- The part of a palm stapler that the thumb presses: 60 N, 60 mm forward of its pivot.
- Datum: the pivot, a 3 mm pin, knurled near one end, that must stay fixed in this part. Distances run forwards along the handle, heights square to it.
- Steel lever inside: 17.9 mm wide, round at the back within 10.3 mm radius. Its 0.8 mm web has its top at 10 mm and runs from 22 to 56 mm, with a window 6.2 mm wide from 28.1 to 31.6 mm. The shell must be held to it.
- Base frame between the lever's walls: 16 mm wide, fixed while the handle turns. Its round back reaches 12.4 mm from the pivot, and the shell's back must swing clear round it.
- A loose pin, 18.1 mm long, crosses the lever and must not escape sideways.
- With the top open, the driver arm's walls (11 mm inside, 12.6 mm outside) enter from below, 9 to 19 mm forward.
- Store for a spare staple strip: 25 x 9.3 x 4.8 mm.
- A lid over the store turns 65° on the pin's ends, outside 21.8 mm width. Its barbs, 3 mm wide, catch at 31 to 34 mm, height 3.9 mm.
- At most 30 mm wide; 500,000 a year.

The thumb needs a smooth, crowned surface, and the inside needs a hook, a tray and catches. One ABS moulding gives all of them, with a wall of about 1.7 mm over the nose and 0.75° of draft on the sides.

- **Thumb load:** two ribs under the nose bear on the lever's web, so the lever carries the bending.
- **Fixing:** a claw 6 mm wide drops through the web's window, and its 1.5 mm toe hooks under the web when the shell slides forward. The pin then stops it from sliding back. The pin's holes are 2.97 mm, for a press fit, and its knurl bites into one cheek.
- **Cheeks:** 18.6 mm apart inside, so the loose 18.1 mm pin cannot leave the lever.
- **Tray:** 25.5 mm long and 9.7 mm wide between its walls, on a deck above the lever. Two slots beside its rear end admit the arm's walls.
- **Lid:** the flanks are recessed for its wings, and a pocket on each side has an edge for its barbs.

Side slides form the pin holes. The mould reaches the claw through an opening in the deck.

The model, in FreeCAD:

```python
"""Handle shell. The origin is the pivot; x runs backwards, so places forward of it are negative."""

import FreeCAD as App
import Part
from FreeCAD import Vector
from math import cos, dist, radians, sin, tan

HANDLE_TILT = 25
DRAFT = 0.75
LEVER_T = 0.8
LEVER_TOP = 10
CLAW_X, CLAW_W, CLAW_T, CLAW_TOE, CLAW_Z = -31.5, 6, 1.6, 1.5, LEVER_TOP - LEVER_T - 0.1  # the shell's claw hooks under the web; the handle pin keeps it there
HALF = 12.5
WALL = 1.7
CHEEK_IN = 9.3
CHEEK_OUT = 10.9
HOOD_IN = 10.8
GAP = 0.15
RIDGE = [(-66.5, -4), (-68.2, 1), (-69.4, 6.5), (-69.2, 10.5), (-66.5, 12.4), (-59, 14.4), (-47, 16.9), (-33, 18.8), (-14, 18.4), (-5, 17.1), (1, 15.1), (7, 12.6), (13, 8.7), (19, 2)]
FLANK = [(-62, -4), (-63.4, 1), (-64.6, 6.4), (-64.4, 8.6), (-62.8, 9.6), (-57, 10.4), (-46, 11.6), (-32.5, 12.8), (-14.5, 13.4), (-6, 13.2), (0.3, 12.6), (6.3, 11.2), (12.3, 7.8), (18.3, 1.2)]
EDGE = [(-72, 0.4), (-57, 0.4), (-46.5, 0.1), (-36, -0.6), (-26, -1.7), (-16.5, -5.3), (-10, -10.3), (-3.3, -13.7), (4.7, -12.9), (10.8, -7.5), (13.8, 0.5), (12.2, 7.4), (8.6, 12)]
CREASE = [(-72, 6.5), (-58, 6.7), (-44, 6.5), (-29, 5.4), (-20.5, 2.5), (-14.5, -3.6), (-9.3, -9.3), (-3, -12.6), (4.3, -11.9), (10, -7), (12.7, 0.4), (11.3, 6.9), (7.9, 11.3)]
CROWN_ANGLE, CHAMFER = 80, 0.7
COVER_FRONT = [(-41.7, 21), (-36, 11.7)]
COVER_CURVE = [(-32.5, 11), (-28.2, 10.8), (-22, 8.8), (-16.4, 5), (-11.6, -0.5)]
WING_R = 10
WING_ANGLE = 35
COVER_OPEN = 65
CATCH_XS, CATCH_YS, CATCH_ZS, CATCH_BARB = (-34, -31), (9.5, 10.5), (2.4, 3.9, 10.7), 0.47  # cover's snap arms; z of tip, barb and root
CHEEK = [(-45, -16), (-45, 11.3), (0, 11.3), (12, 0), (12, -16)]
HOOD = [(-70, -8), (-70, 21), (-43.7, 21), (-36.7, 9.4), (-28.4, 9), (-28, -8)]  # cored room
HOOD_X, HOOD_R, HOOD_RIB = -66.3, 7, (-45, 3.5, 24, 0.95)  # rib: centre, y, length, width
DECK = (-9.1, LEVER_TOP, 11.3)  # rear end, underside, top
TRAY_X, TRAY_L, TRAY_ROOM, TRAY_IN, TRAY_T, TRAY_TOP = -10.3, 29.6, 25.5, 4.85, 1.1, 14.5  # room for a strip of 50
TRAY_NOTCH = [(-20.5, 15), (-19.8, DECK[2]), (TRAY_X, DECK[2]), (TRAY_X, 15)]  # open down to the deck, beside the neck slots
NECK_SLOT = ((-19.7, DECK[0] + 0.5), (5.2, 6.8))  # room for the arm's walls when the top is open
DECK_SLOT, NAIL_NOTCH, CHEEK_DISH = ((-34.5, -28.7), (8.9, HALF + 1)), 9.9, (12.6, 0.2)
BARREL_R, BARREL_EDGE, BACK_R, BACK_ANGLES = 13.9, 1, 12.6, (68, 108)  # the shell's round back: outside, its chamfer, inside, from and to
LABEL = (-53, 14.5, 9, 0.3)  # name recess: centre, length, width, depth
PIN_SEAT = 2.97


def turned(point, angle):
    """A point (x, z) after its piece has swung nose-up by angle."""
    (x, z), a = point, radians(angle)
    return x * cos(a) + z * sin(a), z * cos(a) - x * sin(a)


def block(xs, ys, zs):
    return Part.makeBox(xs[1] - xs[0], ys[1] - ys[0], zs[1] - zs[0], Vector(xs[0], ys[0], zs[0]))


def both(y0, y1):
    """A span across the stapler and its mirror image."""
    return (y0, y1), (-y1, -y0)


def side_face(points, guide, half, corners):
    """A spline spaced like guide, closed through corners, on the drafted plane that lies at y = half on z = 0."""
    at = [Vector(x, half * (1 - z * tan(radians(DRAFT)) / HALF), z) for x, z in (*points, *corners)]
    steps = [0.0]
    for a, b in zip(guide, guide[1:]):
        steps.append(steps[-1] + dist(a, b) ** 0.75)
    ends = at[len(points) - 1:] + at[:1]
    curve = Part.BSplineCurve()
    curve.interpolate(Points=at[:len(points)], Parameters=steps)
    return Part.Wire([curve.toShape(), *(Part.LineSegment(a, b).toShape() for a, b in zip(ends, ends[1:]))])


def inward(points, amount, guide=None):
    """The points of a curve, moved to its right (or to the right of a guide curve)."""
    guide = [Vector(x, z, 0) for x, z in guide or points]
    ways = [(b - a).normalize() * amount for a, b in zip(guide[:1] + guide, guide[1:] + guide[-1:])]
    return [(x + way.y, z - way.x) for (x, z), way in zip(points, ways)]


def hull(inset=0.0):
    """The handle's crowned outer form, lofted from flank to flank."""
    rows, last = [], radians(CROWN_ANGLE)
    for t in (last * step / 5 for step in range(-5, 6)):
        drop = (1 - cos(t)) / (1 - cos(last))
        drop *= 0.6 + 0.4 * drop
        points = [(x + (u - x) * drop, z + (v - z) * drop) for (x, z), (u, v) in zip(RIDGE, FLANK)]
        rows.append(side_face(inward(points, inset, RIDGE), RIDGE, (HALF - inset) * sin(t) / sin(last), [(20 - inset, -17 - inset), (-55, -17 - inset)]))
    return Part.makeLoft(rows, True, False, False, 8)


def end_view(points, xs):
    """A plain polygon of points (y, z), drawn from one x to another."""
    outline = [Vector(xs[0], y, z) for y, z in points]
    return Part.Face(Part.makePolygon(outline + outline[:1])).extrude(Vector(xs[1] - xs[0], 0, 0))


def slab(half):
    """All that lies between two drafted side planes."""
    lean = 25 * tan(radians(DRAFT))
    points = [(s * (half - k * lean), 25 * k) for s, k in ((1, 1), (-1, 1), (-1, -1), (1, -1))]
    return end_view(points, (-80, 25))


def side_view(points, half=30):
    """A plain polygon in the side view, drawn right across."""
    outline = [Vector(x, -half, z) for x, z in points]
    return Part.Face(Part.makePolygon(outline + outline[:1])).extrude(Vector(0, 2 * half, 0))


def round_end(far, x, y, zs, radii):
    """A drafted block from far to two corners rounded about (x, y) and (x, -y), with their radii at foot and top."""
    (z0, z1), (r0, r1) = zs, radii
    way, angles = (1, (0, -90)) if x > far else (-1, (90, 180))
    middle = side_view([(far, z0), (x + way * r0, z0), (x + way * r1, z1), (far, z1)], y)
    sides = end_view([(y + r0, z0), (y + r1, z1), (-y - r1, z1), (-y - r0, z0)], (far, x))
    corners = []
    for side, angle in zip((1, -1), angles):
        centre = Vector(x, side * y, z0)
        cone = Part.makeCone(r0, r1, z1 - z0, centre, Vector(0, 0, 1), 90)
        corners.append(cone.rotated(centre, Vector(0, 0, 1), angle))
    return middle.multiFuse([sides, *corners]).removeSplitter()


def cover_side(gap, swing):
    """Side outline of the smoked cover, with a gap and a swing for its recess."""
    def at(point):
        return Vector(point[0], 0, point[1])

    front, wing = inward(COVER_FRONT, gap), WING_R + gap
    start, end = 180 - WING_ANGLE, swing - HANDLE_TILT
    corner = turned((wing, 20), end)
    curve = Part.BSplineCurve()
    curve.interpolate(
        Points=[at(p) for p in (front[-1], *inward(COVER_CURVE, gap), turned((wing, 0), start))],
        InitialTangent=at((1, -0.3)),
        FinalTangent=at(turned((0, -1), -WING_ANGLE)),
    )
    arc = Part.Arc(*(at(turned((wing, 0), a)) for a in (start, (start + end) / 2, end)))
    lines = Part.makePolygon([at(p) for p in (turned((wing, 0), end), corner, (corner[0], 25), front[0], front[-1])])
    face = Part.Face(Part.Wire([curve.toShape(), arc.toShape(), *lines.Edges]))
    return face.translated(Vector(0, -30, 0)).extrude(Vector(0, 60, 0))


def barrel():
    """The upper half of the shell's round back."""
    r = BARREL_R
    points = [(0, -CHEEK_OUT), (r - BARREL_EDGE, -CHEEK_OUT), (r, -CHEEK_IN), (r, CHEEK_IN), (r - BARREL_EDGE, CHEEK_OUT), (0, CHEEK_OUT)]
    outline = [Vector(x, y, 0) for x, y in points]
    return (
        Part.Face(Part.makePolygon(outline + outline[:1]))
        .revolve(Vector(0, 0, 0), Vector(0, -1, 0), 145)
        .rotated(Vector(0, 0, 0), Vector(0, 1, 0), 10)
        .common(slab(CHEEK_OUT))
    )


def rectangle(x, y, z, length, width):
    """A level rectangle about its centre."""
    corners = [Vector(x + i * length / 2, y + j * width / 2, z) for i, j in ((-1, -1), (1, -1), (1, 1), (-1, 1))]
    return Part.makePolygon(corners + corners[:1])


top = [(2, 25), (-72, 25)]
skirt = Part.makeLoft([side_face(p, EDGE, y, top) for p, y in ((CREASE, -HALF - 0.05), (EDGE, CHAMFER - HALF), (EDGE, HALF - CHAMFER), (CREASE, HALF + 0.05))], True, True)
deck_x, under, deck = DECK
outer = hull()

# room in the nose, less two ribs that bear on the lever
cored = side_view(HOOD)
for ys in both(*DECK_SLOT[1]):
    cored = cored.fuse(block(DECK_SLOT[0], ys, (0, deck + 1)))
cored = cored.removeSplitter()
hood = (
    round_end(0, HOOD_X + HOOD_R, HOOD_IN - HOOD_R, (-8, 20), (HOOD_R, HOOD_R - 28 * tan(radians(DRAFT))))
    .common(hull(WALL))
    .common(cored)
)
rib_x, rib_y, rib_l, rib_w = HOOD_RIB
spread = 2 * 10 * tan(radians(0.5))
for side in (-1, 1):
    foot = rectangle(rib_x, side * rib_y, under, rib_l, rib_w)
    head = rectangle(rib_x, side * rib_y, under + 10, rib_l + spread, rib_w + spread)
    hood = hood.cut(Part.makeLoft([foot, head], True, True))

# room between the cheeks, open behind the deck
rear, front = [turned((20, 0), -angle) for angle in BACK_ANGLES]
room = (
    side_view([(-40, -20), (20, -20), (20, 0), rear, (0, 0), front, (deck_x, front[1]), (deck_x, under), (-40, under)], HALF)
    .fuse(Part.makeCylinder(BACK_R, 2 * HALF, Vector(0, -HALF, 0), Vector(0, 1, 0)))
    .common(slab(CHEEK_IN))
)

x, length, width, depth = LABEL
label = block((x - length / 2, x + length / 2), (-width / 2, width / 2), (deck, deck + 10))
upright = [e for e in label.Edges if abs(e.Vertexes[0].Z - e.Vertexes[1].Z) > 1]
label = label.makeFillet(2, upright).cut(outer.translated(Vector(0, 0, -depth)))

# tray for spare staples
tray_out, tray_end = TRAY_IN + TRAY_T, deck_x - TRAY_L
lean = (TRAY_TOP - deck) * tan(radians(1))
tray = (
    side_view([(tray_end, deck), (deck_x, deck), (deck_x - lean, TRAY_TOP), (tray_end + lean, TRAY_TOP)])
    .common(end_view(
        [(tray_out, deck), (tray_out - lean, TRAY_TOP), (lean - tray_out, TRAY_TOP), (-tray_out, deck)],
        (tray_end - 1, deck_x + 1),
    ))
    .cut(round_end(tray_end - 1, TRAY_X + 0.1, TRAY_IN, (deck, TRAY_TOP), (0, lean)))
)

shell = (
    outer
    .cut(cover_side(GAP, COVER_OPEN - 1).cut(side_view(CHEEK).common(slab(CHEEK_OUT))))
    .fuse(barrel())
    .common(skirt)
    .fuse(tray)
    .cut(hood)
    .cut(room)
    .cut(label)
    .cut(block((TRAY_X - TRAY_ROOM, TRAY_X - 1), (-TRAY_IN + 0.1, TRAY_IN - 0.1), (deck, TRAY_TOP)))
)
for (xs, span), z in ((DECK_SLOT, NAIL_NOTCH), (NECK_SLOT, under)):
    for ys in both(*span):
        shell = shell.cut(block(xs, ys, (z, TRAY_TOP)))

pocket = block((CATCH_XS[0] - 0.5, CATCH_XS[1] + 1), (-HALF, HALF), (-8, CATCH_ZS[1] + 0.3))  # the cover's barbs snap under its edge
shell = shell.cut(pocket.common(slab(CATCH_YS[1] + CATCH_BARB + 0.1)))

notch = side_view(TRAY_NOTCH, TRAY_IN + TRAY_T + 0.1)
bend = Vector(TRAY_NOTCH[1][0], 0, TRAY_NOTCH[1][1])
notch = notch.makeFillet(1, [min(notch.Edges, key=lambda e: e.CenterOfMass.distanceToPoint(bend))])
shell = shell.cut(notch)

for side in (-1, 1):
    shell = shell.cut(Part.makeCylinder(
        CHEEK_DISH[0] / 2, HALF - CHEEK_OUT + CHEEK_DISH[1], Vector(0, side * HALF, 0), Vector(0, -side, 0)
    ))
shell = shell.cut(Part.makeCylinder(PIN_SEAT / 2, 2 * HALF, Vector(0, -HALF, 0), Vector(0, 1, 0)))

toe, web = CLAW_X - CLAW_TOE, CLAW_Z
claw = [(CLAW_X, under), (CLAW_X, web), (toe + 0.4, web), (toe, web - 0.3), (toe, web - 1.3), (CLAW_X + CLAW_T, web - 1.3), (CLAW_X + CLAW_T, under)]
shell = (
    shell
    .cut(block((toe - 0.3, CLAW_X), (-CLAW_W / 2 - 0.3, CLAW_W / 2 + 0.3), (under, deck)))
    .fuse(side_view(claw, CLAW_W / 2))
)

result = shell.removeSplitter()
Part.show(result)
```
